This is the fixed foot of a six-axis arm; it holds the first axis's reducer and motor. Datum: mounting face z = 0 and the vertical axis.

- Foot: four M12 bolts on a 182 mm square; two 8 mm pins at x = ±103, 8 mm high.
- Reducer, from above: flange 150 mm, seated at z = 188; pilot 113; eight M6 on 139.
- Motor, from below: flange seated at z = 120; pilot 92; four M5 on 104; it hangs down to z = 76. Its leads run down the front of its sleeve and out through a window in its flange, and go in with it.
- The turning link's underside runs at z = 218, on a face seal 194 × 206 × 5.
- A 10 mm stop pin, 30 mm long, stands 88 mm in front of the axis. It is pressed in up to z = 203; the 12 mm above carry a buffer sleeve of 16 mm.
- The rim bears the axis's zero mark at z = 210, 34° from the front toward +x, with +y to the rear.
- Rear: a connector plate, 138 × 174 mm, lies 160 mm behind the axis on six M4 screws at x = ±61, z = 34, 111 and 188. Cables run from it to the axis under the motor.

Peak moments are 430 N m, turning and tilting. Sixty a year.

A closed drum with a connector box behind it and a boss inside suits sand casting in A356. One core forms the whole inside, and 60 a year don't justify a metal die. The sides lean by 1.3°, and machined faces have 2 mm of stock, save the rear one, which has more. Its lean takes 4.7 mm from foot to top, so the raw face starts 7 mm out at the foot and keeps 2.3 mm at the top; 6 mm at the foot would leave only 1.3 mm there.

The wall is about 13 mm. As a tube of 106 mm mean radius it sees 430,000 / (π × 106² × 13) = 0.9 N/mm², so stiffness governs.

The bottom is open, which lets the motor in from below and leaves the cables their way. Reducer and motor must share an axis: the 92 mm pilot can be bored from above, through the 113 mm one, in the same set-up.

The pins' holes reach out to 107 mm, past the square foot's 105 mm edge. There the round body, about 117 mm in radius at the foot, provides the metal. One pin gets a round hole and the other a slot.

The model, in CadQuery:

```python
"""Base."""

import math
import cadquery as cq

PITCH = {4: 0.7, 6: 1}
CLEAR = {12: 13.5}
SINK = {12: 22}  # counterbores and spot faces
LEAD_IN = 0.5
PRESS = 0.02
DOWEL_SLOT, DOWEL_PLAY = 1, 0.02  # the second hole of a pair of dowels is a slot, so much longer and wider than its dowel
ZERO_MARK = (2.5, 1.5)  # drilled witness marks, a pair on each axis, which line up at its zero
STOCK = 2
DRAFT = math.tan(math.radians(1.3))  # the castings' sides lean by this
GEAR_J1 = dict(od=150, seat=34, body=113, length=50, pcd=139, count=8, m=6)
LARGE = dict(sleeve=92, pcd=104, m=5, way=9)
WINDOW_ANGLE = 270
WINDOW_HALF = 30
FOOT, FOOT_H, FOOT_BOLTS, FOOT_DOWEL_X = 210, 22, 182, 103
BASE_R, BASE_TOP, BASE_WALL = 112.5, 217, 13
BOX_W, BOX_Y, BOX_TOP = 152, 160, 207
J1_FACE, DISH_R, DISH_Z, STOP_R = 222, 101, 190, 88
J1_MOTOR_Z = J1_FACE - 102
STOP_PINS, STOP_PIN_L, STOP_H, STOP_PAD = (10, 8), 30, 12, 16  # in the base and the turning link; they meet through the pad at 172 degrees
STOP_HOLES, STOP_SEAT = tuple(d - PRESS for d in STOP_PINS), STOP_PAD + 2
WINDOW_W = 104
WINDOW_Z = (38, 168)
PLATE_SCREWS = [(x, z) for x in (-61, 61) for z in (34, 111, 188)]
SWING_Z = 218
LUG_ANGLE = 34
BASE_STOP = (0, -STOP_R, SWING_Z - 15)
SEAL_J1 = (194, 206, 5)


def level(z):
    """A horizontal workplane at height z."""
    return cq.Workplane("XY", origin=(0, 0, z))


def lathe(points):
    """Revolves an outline of (diameter, z) about z."""
    outline = [(d / 2, z) for d, z in points]
    return cq.Workplane("XZ").polyline(outline).close().revolve(360, (0, 0, 0), (0, 1, 0))


def tapped(places, m, depth):
    """Blind threads, with the drilled run-out below them."""
    thread = places.circle(m / 2).extrude(depth)
    drill = places.circle(round(m - PITCH[m], 1) / 2).extrude(depth + 3 * PITCH[m])
    return thread.union(drill)


def polar(r, angle):
    a = math.radians(angle)
    return r * math.cos(a), r * math.sin(a)


def arc_slot(r, half, width, z, height):
    """A curved slot about the harness's side of a motor."""
    a0, a1 = WINDOW_ANGLE - half, WINDOW_ANGLE + half
    inner, outer = r - width / 2, r + width / 2
    (x0, y0), (x1, y1) = polar(r, a0), polar(r, a1)
    (dx0, dy0), (dx1, dy1) = polar(width / 2, a0 - 90), polar(width / 2, a1 + 90)
    return (
        level(z)
        .moveTo(*polar(inner, a0))
        .threePointArc(polar(inner, WINDOW_ANGLE), polar(inner, a1))
        .threePointArc((x1 + dx1, y1 + dy1), polar(outer, a1))
        .threePointArc(polar(outer, WINDOW_ANGLE), polar(outer, a0))
        .threePointArc((x0 + dx0, y0 + dy0), polar(inner, a0))
        .close()
        .extrude(height)
    )


def tapered(w, y, z0, z1, r):
    """A block with round corners and draft, standing on z0."""
    lean = 2 * DRAFT * (z1 - z0)
    levels = [
        cq.Sketch()
        .rect(w - less, y[1] - y[0] - less)
        .vertices()
        .fillet(r - less / 2)
        .moved(cq.Location(cq.Vector(0, sum(y) / 2, z)))
        for z, less in ((z0, 0), (z1, lean))
    ]
    return cq.Workplane("XY").placeSketch(*levels).loft(ruled=True)


def base_skin():
    low, top = -STOCK, BASE_TOP + STOCK
    foot = tapered(FOOT, (-FOOT / 2, FOOT / 2), low, FOOT_H + STOCK, 12)
    box = tapered(BOX_W + 4, (40, BOX_Y + 7), low, BOX_TOP, 14)  # the rear face leans, and keeps over 2 mm of stock at its top
    stop = tapered(24, (-STOP_R - 20, 12 - STOP_R), DISH_Z - 2, BASE_STOP[2] + STOCK, 11)
    body = lathe([(0, low), (2 * (BASE_R + DRAFT * BASE_TOP), low), (2 * BASE_R, top), (0, top)])
    dish = lathe([(0, top), (2 * DISH_R, top), (2 * DISH_R - 2, DISH_Z + 2), (2 * DISH_R - 6, DISH_Z), (0, DISH_Z)])
    return foot.union(box).union(body).cut(dish).union(stop)


def base_room():
    """The inside, round the boss that carries reducer and motor."""
    r, roof, z = BASE_R - BASE_WALL, DISH_Z - 15, J1_MOTOR_Z
    box = tapered(BOX_W - 2 * BASE_WALL, (60, BOX_Y - 10), 12, BOX_TOP - 12, 12)
    box = box.cut(level(roof - 2).circle(BASE_R).extrude(BOX_TOP - roof + 2))
    return box.union(lathe([
        (0, -10), (184, -10), (184, 12), (2 * r + 8, 22), (2 * r + 2, roof - 8), (2 * r - 14, roof),
        (150, roof), (136, roof - 14), (132, z - STOCK), (88, z - STOCK), (88, z + 12), (108, z + 12),
        (115, z + 20), (115, z + 42), (109, z + 48), (109, DISH_Z + 8), (0, DISH_Z + 8),
    ]))


base = base_skin().cut(base_room())

# foot and top faces
base = base.cut(level(-9).rect(400, 400).extrude(9))
base = base.cut(level(BASE_TOP).rect(400, 400).extrude(9))
base = base.cut(level(BASE_TOP - SEAL_J1[2] + 1).circle(SEAL_J1[1] / 2).extrude(SEAL_J1[2] - 1))

# Machining for a reducer: room for the flange, the pilot bore and the threads.
g = GEAR_J1
gear_z = J1_FACE - g["seat"]
pilot_z = gear_z - (g["length"] - g["seat"] + 3)
base = base.cut(level(gear_z).circle(g["od"] / 2 + 1).extrude(g["seat"]))
base = base.cut(lathe([
    (0, gear_z), (g["body"] + 2 * LEAD_IN, gear_z), (g["body"], gear_z - LEAD_IN), (g["body"], pilot_z), (0, pilot_z),
]))
gear_flange = cq.Workplane(cq.Plane((0, 0, gear_z), (1, 0, 0), (0, 0, -1))).polarArray(
    g["pcd"] / 2, 180 / g["count"], 360, g["count"]
)
base = base.cut(tapped(gear_flange, g["m"], 11))

# Machining for a built-in motor: the pilot bore, the threads and the harness's notch.
m, z, depth = LARGE, J1_MOTOR_Z, 21
base = base.cut(level(z - 5).circle(70).extrude(5))
base = base.cut(lathe([
    (0, z), (m["sleeve"] + 2 * LEAD_IN, z), (m["sleeve"], z + LEAD_IN), (m["sleeve"], z + depth), (0, z + depth),
]))
base = base.cut(level(z).polarArray(m["pcd"] / 2, 45, 360, 4).circle(m["m"] / 2).extrude(depth))
base = base.cut(arc_slot(m["pcd"] / 2 - 1, WINDOW_HALF - 3, m["way"] + 5, z, depth))

# stop pin and zero mark
stop = cq.Workplane("XY", origin=BASE_STOP)
base = base.cut(stop.circle(STOP_SEAT / 2).extrude(6))
base = base.cut(stop.circle(STOP_HOLES[0] / 2).extrude(-(STOP_PIN_L - STOP_H)))
zero_mark = (
    cq.Workplane("YZ", origin=(BASE_R - ZERO_MARK[1], 0, BASE_TOP - 7))
    .circle(ZERO_MARK[0] / 2)
    .extrude(ZERO_MARK[1] + 2)
    .rotate((0, 0, 0), (0, 0, 1), LUG_ANGLE - 90)
)
base = base.cut(zero_mark)

# foot bolts and dowels
base = base.cut(level(FOOT_H).rarray(FOOT_BOLTS, FOOT_BOLTS, 2, 2).circle(SINK[12] / 2).extrude(6))
base = base.cut(level(0).rarray(FOOT_BOLTS, FOOT_BOLTS, 2, 2).circle(CLEAR[12] / 2).extrude(FOOT_H))
base = base.cut(level(0).center(-FOOT_DOWEL_X, 0).circle(4).extrude(10))
# It lies along x of its place, toward the other dowel, and so only stops the turn.
base = base.cut(level(0).center(FOOT_DOWEL_X, 0).slot2D(8 + DOWEL_SLOT, 8 + DOWEL_PLAY).extrude(10))

# rear face, its window and the plate's screws
base = base.cut(level(-9).center(0, BOX_Y + 10).rect(200, 20).extrude(229))
window = (
    cq.Workplane("XZ", origin=(0, BOX_Y, sum(WINDOW_Z) / 2))
    .rect(WINDOW_W, WINDOW_Z[1] - WINDOW_Z[0])
    .extrude(16)
    .edges("|Y")
    .fillet(10)
)
base = base.cut(window)
base = base.cut(tapped(cq.Workplane("XZ", origin=(0, BOX_Y, 0)).pushPoints(PLATE_SCREWS), 4, 7))

result = base
```
